A row of white LEDs lights the chamber of an enclosed 3D printer, and this cover holds and spreads that light. It sits on the inner face of a 1 mm steel side beam, on two 3.4 mm holes 148.4 mm apart on a level line; screws of 2.9 mm come from behind and stand 8.5 mm into the chamber. Measured from the middle between the holes, a plate ends 6.5 mm below, the moving gantry passes 11.7 mm above, and the head comes to within 16 mm of the beam. The LED board is 136 x 8.4 x 1.6 mm, is carried by the cover, and has its lead's slot in the beam 54 mm to one side. The air is warm from a bed at 100 °C.

The cover must pass light and stand the warm chamber, so it is moulded in white PC, which softens well above ABS.

It is a trough 156 mm long and 12 mm wide, which keeps 0.5 mm from the plate below. It stands 12 mm out from the beam, 4 mm short of the head. The front wall is 1.5 mm thick.

Two ribs inside end 5 mm above the beam. The board is glued to them with its LEDs toward the front wall, 5.5 mm away, so that the spots of light can spread. That also leaves 3.4 mm behind the board for the lead.

A 5.6 mm boss at each end takes a screw from behind the beam, and no head shows in the chamber. Walls and bosses have 1 degree of draft, and the front edges are rounded by 1.2 mm.

The part in CadQuery (millimetres):

```python
"""Light cover."""

import cadquery as cq

DRAFT = 1
FINE = 0.6
PILOT = 2.3
LIGHT_L = 156
LIGHT_W = 12
LIGHT_HOLES = [(-74.2, 0), (74.2, 0)]


def outline(length, width, r):
    """A rectangle with round corners."""
    return cq.Sketch().rect(length, width).vertices().fillet(r)


cover = (
    cq.Workplane("XY")
    .placeSketch(outline(LIGHT_L, LIGHT_W, 1.5))
    .extrude(LIGHT_W, taper=DRAFT)
    .faces(">Z")
    .edges()
    .fillet(1.2)
)

pocket = (
    cq.Workplane("XY")
    .placeSketch(outline(LIGHT_L - 3, LIGHT_W - 3, 0.5))
    .extrude(LIGHT_W - 1.5, taper=DRAFT)
)
cover = cover.cut(pocket)

# The bosses and ribs grow down from the pocket's ceiling
ceiling = cq.Plane(origin=(0, 0, LIGHT_W - 1.5), xDir=(1, 0, 0), normal=(0, 0, -1))

bosses = (
    cq.Workplane(ceiling)
    .pushPoints(LIGHT_HOLES)
    .circle(5.6 / 2)
    .extrude(LIGHT_W - 1.5, taper=DRAFT)
)
cover = cover.union(bosses)

holes = (
    cq.Workplane("XY")
    .pushPoints(LIGHT_HOLES)
    .circle((PILOT + 0.1) / 2)
    .extrude(LIGHT_W - 1.5, taper=FINE)
)
cover = cover.cut(holes)

ribs = (
    cq.Workplane(ceiling)
    .pushPoints([(-66, 0), (66, 0)])
    .rect(1.4, LIGHT_W - 2.5)
    .extrude(LIGHT_W - 1.5 - 5, taper=DRAFT)
)
cover = cover.union(ribs)

result = cover
```
